If a robot's control fails, this part stops its swinging base. It lies on the pedestal, 116 mm behind the swing axis, and that point is the datum.

A lug on the turret, 16 mm wide, comes round from either side. Its tip runs 93 mm from the swing axis, 2 to 10 mm above the pedestal's face. The turret itself fills the space out to 81 mm. The motor's peak torque pushes with 3.2 kN, and nothing may move. In a crash the part must give way along x and take up 300 J within 30 mm, either way.

Two 12 mm pins stand at x = ±18, with an M12 screw between them. The screw presses a cap down with 34 kN, dry, friction 0.15. With the pins' drag the push reaches 13 kN.

The arm sweeps over the rear. Stay within 142 mm of the swing axis, and above 5 mm height draw in at 45°. 400 a year.

Clamped between two faces with 34 kN, the block would slide at 2 × 0.15 × 34 = 10.2 kN. Over 30 mm that is 306 J, just enough for the 300 J of the moving arm. But if the failed control keeps the motor pushing, that adds 3.2 × 30 = 96 J. Of these 396 J the block would take 306 J, or 13 × 30 = 390 J with the pins' drag, and fall 6 to 90 J short. So I have the screw tightened to 45 kN (109 N m) instead, which an M12 button head of class 10.9 bears. The block then slides at 2 × 0.15 × 45 = 13.5 kN and takes 405 J even without the drag, and the 3.2 kN of the motor's peak torque can't move it. With the drag the push reaches 13.5 × 13 / 10.2 = 17.2 kN, and I ask the turret's designer to make the lug bear that.

One slot, 12.4 mm wide, takes both pins and the screw. Its end centres lie at ±48 mm, which gives 30 mm of travel either way from the pins at ±18. About 10 mm of metal is left at each end, so the block is 128 mm long.

A nose 12 mm wide reaches to 82.5 mm from the swing axis. It overlaps the lug by 10.5 mm and stays off the turret. At its root, 17.2 kN on a 6.8 mm lever bends a section of 8 × 12 mm: 117,000 / 192 = 609 MPa. Mild steel would yield, so I use 450 HB wear plate, 8 mm thick.

It is laser-cut. The rear corners are then milled to a 141 mm radius with a 4 mm bevel, to pass under the arm. That holds only with the block in the middle: slid 30 mm, its corner stands 156 mm from the swing axis, 14 mm past the limit, where the arm can strike it when it leans right down. After a crash, set the block back before the arm runs again. Tumbling and blackening finish it.

CAD program (build123d, mm):

```python
"""Stop block. A friction buffer, guided by two dowels and clamped dry between pedestal and cap with 45 kN (M12, 109 N m).
The turret's lug meets its nose at 170.8 degrees either way. It stands the drive's peak torque (3.2 kN) and slides from 13.5 kN (two faces, mu 0.15), or 17.2 kN
with the dowels' drag. Its stroke, 20 degrees of J1, so takes up 405 to 516 J; arm, 7 kg and rotor have 300 J at full reach and speed,
and a motor that keeps pushing adds 96 J. After a crash it is set back.
The upper arm, leaning right down, swings over it: so its rear corners are bevelled, its cap is thin and its screw has a button head."""

from build123d import *

def level(z, x=0, y=0, way=1):
    """The plane at z that looks up (way 1) or down (way -1); its first axis is way * x, its second y."""
    return Plane((x, y, z), x_dir=(way, 0, 0), z_dir=(0, 0, way))


def mirrored(points):
    return [(way * u, v) for u, v in points for way in ((1, -1) if u else (1,))]


def turned(profile):
    """A solid of revolution about z from (radius, z) corners."""
    return Solid.revolve(Face(Wire.make_polygon([(r, 0, z) for r, z in profile])), 360, Axis.Z)


PEDESTAL_TOP = 145
STOP_FACE = level(PEDESTAL_TOP, 0, 116)
STOP_DOWELS = mirrored([(18, 0)])
STOP_PIN = 12
STOP_STROKE, STOP_END, STOP_FRONT, STOP_BACK, STOP_THICK = 30, 10, 21, 19, 8  # the block's travel either way, the metal past each end of the slot, the front and back edges from the slot's middle, and the thickness
STOP_NOSE = 33.5
STOP_HALF = 6
STOP_SWEEP, STOP_BEVEL = 141, 4  # the block's rear corners are cut to this radius about J1, and bevelled
STOP_PLAY = 0.4

reach = STOP_DOWELS[0][0] + STOP_STROKE
end = reach + STOP_PIN / 2 + STOP_END
with BuildPart() as stop:
    with BuildSketch() as flat:
        half = [(STOP_HALF, -STOP_NOSE), (STOP_HALF, -STOP_FRONT), (end, -STOP_FRONT), (end, STOP_BACK)]
        Polygon(*half, *[(-u, v) for u, v in half[::-1]], align=None)
        fillet([v for v in flat.vertices() if abs(v.X) > STOP_HALF + 1], 18)
        fillet([v for v in flat.vertices() if v.Y < 1 - STOP_NOSE], 5)
        fillet([v for v in flat.vertices() if abs(v.X) < STOP_HALF + 1 and abs(v.Y + STOP_FRONT) < 1], 1.5)
        SlotCenterToCenter(2 * reach, STOP_PIN + STOP_PLAY, mode=Mode.SUBTRACT)
    extrude(amount=STOP_THICK)
    under_arm = [(0, 0), (STOP_SWEEP, 0), (STOP_SWEEP, STOP_THICK - STOP_BEVEL), (STOP_SWEEP - STOP_BEVEL, STOP_THICK), (0, STOP_THICK)]
    add(Pos(0, -STOP_FACE.origin.Y) * turned(under_arm), mode=Mode.INTERSECT)

result = stop.part
```
